- Holds one edge of a soft silicone flap, 1 mm thick and 96 mm long, over a suction mouth in a pool robot's dirt tray.
- Datum: the middle of the row of three screws, which lie at -38, 0 and 38 mm along the flap.
- Screws are 2.9 mm with 5.5 mm heads. At each, a 5 mm spacer on the tray stands up through the flap to 0.8 mm, and this part seats on it.
- The mouth's near edge lies 11 mm from the row; the flap must be free to lift there.
- Load: the squeeze on the rubber between screws, and the tug of the flap at each pump start.
- Always under chlorinated water, up to 30 °C.
- 100,000 a year, two in each robot.

The spacers set the squeeze at 0.2 mm, so the strip's task is to stay straight over the 38 mm between screws. A plain 2 mm strip would bow more there and squeeze the flap less. I add a rib along each span, 1.3 mm thick and 2.5 mm high, which makes the section about three times as stiff without thickening the whole piece.

Each rib is 26 mm long and ends over 3 mm short of the screw heads. The strip is 10 mm wide, so its edge lies 6 mm from the mouth and the flap bends freely in between. It is as long as the flap, and its corners are rounded to 3 mm.

ABS stands the water and moulds flat. The ribs stand in the core, and the tool needs no slide.

The part in build123d (millimetres):

```python
"""Flap strip."""

import math
from build123d import *

RIB_DRAFT = 0.6
THIN = 2  # the strip's thickness, without its ribs
CLEAR_D = 3.2
STRIP_SIZE = (10, 96)
STRIP_SCREW_Y = (-38, 0, 38)


def tan(degrees):
    return math.tan(math.radians(degrees))


def rectangle(length, width, radius=0, at=(0, 0)):
    with BuildSketch() as face:
        with Locations(at):
            RectangleRounded(length, width, radius) if radius else Rectangle(length, width)
    return face.sketch


def prism(face, root, tip, draft=0):
    """The face drawn from height root to height tip; with draft it narrows toward the tip."""
    with BuildPart() as solid:
        extrude(face, abs(tip - root), dir=(0, 0, 1), taper=draft)
        if tip < root:
            mirror(about=Plane.XY, mode=Mode.REPLACE)
    return Pos(0, 0, root) * solid.part


def rib(start, end, thickness, root, tip, draft=RIB_DRAFT):
    """A rib along X, with that thickness at its tip."""
    grow = 2 * abs(tip - root) * tan(draft)
    return prism(rectangle(abs(end - start) + grow, thickness + grow, at=((start + end) / 2, 0)), root, tip, draft)


def pierced(face, thickness, diameter, *places):
    """A flat piece with round holes."""
    with BuildPart() as flat:
        with BuildSketch():
            add(face)
            with Locations(*places):
                Circle(diameter / 2, mode=Mode.SUBTRACT)
        extrude(amount=thickness)
    return flat.part


with BuildPart() as strip:
    add(pierced(rectangle(*STRIP_SIZE, 3), THIN, CLEAR_D, *[(0, y) for y in STRIP_SCREW_Y]))
    with Locations(*[Pos(0, (a + b) / 2) * Rot(0, 0, 90) for a, b in zip(STRIP_SCREW_Y, STRIP_SCREW_Y[1:])]):
        add(rib(-13, 13, 1.3, THIN, THIN + 2.5))

result = strip.part
```
